A gauge reads how far a steel column moves, in steps of 0.5 micron. The probe stands beside the column, so the column needs something that carries a contact face out to it.

Datum is a point on the column's flat right side, at the probe's height; x points away from the column, y backward.
- M5 threads in the column at y -12 and -32.
- The probe comes from the front, along y, at x 82, and must meet the contact face at y 1. It presses with less than 1 N.
- The contact is a hardened disc, 12 across and 3 thick, with an 8 mm stem 9 long behind it, fixed with retaining compound.
- A fixed iron bed comes as near as y 19.

Indoors, 12 a year.

Stiffness decides here, not strength. The arm is an L milled from one block of S235, with no joint that could creep between its legs.

One leg, 10 thick and 54 long, lies against the column with two 5.5 holes. The other reaches out to x 92 and is 10 thick and 24 high. From the leg to the probe 72 mm are free, so 1 N bends it by 1 x 72³ / (3 x 206,000 x 2000) = 0.3 micron. That is nearly constant, and only its change would show in a reading. A radius of 6 fills the inner corner.

The arm's front face lies at y 4, so the 3 mm disc brings its contact to y 1. The stem sits in an 8 mm reamed hole through the full 10 mm, with a lead-in. The back ends at y 14, 5 short of the bed.

CAD program (CadQuery, mm):

```python
"""Anvil arm."""

import cadquery as cq

LEAD_IN = 0.5
CLEAR = {3: 3.4, 4: 4.5, 5: 5.5, 6: 6.6, 8: 9, 12: 13.5}
PEDESTAL = (120, 100)
DETECTOR_X = 142
ANVIL_HEAD = 3


def bored(body, plane, d):
    """Reamed or bored holes, H7, with a lead-in."""
    return body.copyWorkplane(plane).cskHole(d, d + 2 * LEAD_IN, 90)


def anvil_screws():
    return [(-32, 0), (-12, 0)]


reach, seat = DETECTOR_X + 10 - PEDESTAL[0] / 2, 1 + ANVIL_HEAD
arm = (
    cq.Workplane("XY")
    .workplane(offset=-12)
    .moveTo(0, -40)
    .lineTo(10, -40)
    .lineTo(10, seat - 6)
    .tangentArcPoint((10 + 6, seat), relative=False)
    .lineTo(reach, seat)
    .lineTo(reach, 14)
    .lineTo(0, 14)
    .close()
    .extrude(24)
)
arm = (
    arm.copyWorkplane(cq.Workplane("YZ", origin=(10, 0, 0)))
    .pushPoints(anvil_screws())
    .hole(CLEAR[5])
)
arm = bored(arm, cq.Workplane("XZ", origin=(DETECTOR_X - PEDESTAL[0] / 2, seat, 0)), 8)

result = arm
```
